When a sprung needle guide meets a vial cap, its rod rises, and an inductive switch has to notice. We need the piece on the rod that the switch sees.

Requirements, measured from the rod's axis (x to the right, y to the rear):
- The rod is 4 mm, plain, vertical, and travels 50 upward.
- The switch looks up. Its 6 x 6 sensing face covers x = -2.5 to 3.5 and y = 4.5 to 10.5. It detects steel up to 1.6 away.
- At rest the gap must be 0.8, adjustable at assembly; about 7 mm of rod stands above that level.
- A neighbour begins at x = 5.5, and a wall at y = 13.6.
- A screwdriver or key can come only from the front.
- Yearly need: 150.

The switch responds best to plain steel, so this is S235, blackened, milled from bar 7.94 x 6.35 and cut 18 long.

The width covers the sensing face in x with about 0.5 to spare on the tighter side and still clears the neighbour at x = 5.5 by 1.5. Lengthwise it runs from y = -6.5 to 11.5: past the sensing face by 1 at the rear, and 2 short of the wall. The 6.35 height uses the 7 mm of free rod.

A 4.02 bore slides on the rod. An M3 thread from the front face meets the bore, with 4.5 mm of metal to bite in, and takes a set screw. To set the gap, a 0.8 feeler goes on the switch, the piece is lowered onto it, and the screw is tightened from the front.

The model, in OpenSCAD:

```openscad
// Guide flag. It covers the guide switch's whole face, and is set to its gap on the left one of the guide's two rods.
//
// It is drawn where it sits in the machine: the rod's axis stands at x = -87.5, y = 158, and the flag's underside lies at z = 863.8.

$fn = 96;

PLATE = 6.35;
eps = 0.01;

SWITCH = [20, 6];
SWITCH_GAP = 0.8;  // to its flag: half the range
NEEDLE = [-72, 137];
GUIDE_BLOCK_Z = [827, 857];
GUIDE_RODS = [for (side = [-1, 1]) [NEEDLE[0] + side * 31 / 2, 158]];

// the guide's flag
FLAG_WIDTH = 7.938;
FLAG_Y = [151.5, 169.5];
FLAG_LOW = GUIDE_BLOCK_Z[1] + SWITCH[1] + SWITCH_GAP;

module flag() {
    x = GUIDE_RODS[0][0];
    y = GUIDE_RODS[0][1];

    difference() {
        translate([x - FLAG_WIDTH / 2, FLAG_Y[0], FLAG_LOW])
            cube([FLAG_WIDTH, FLAG_Y[1] - FLAG_Y[0], PLATE]);

        translate([x, y, FLAG_LOW - eps])
            cylinder(d = 4.02, h = PLATE + 2 * eps);

        translate([x, FLAG_Y[0] - eps, FLAG_LOW + PLATE / 2])
            rotate([-90, 0, 0])
                cylinder(d = 3, h = y - FLAG_Y[0] + eps);
    }
}

flag();
```
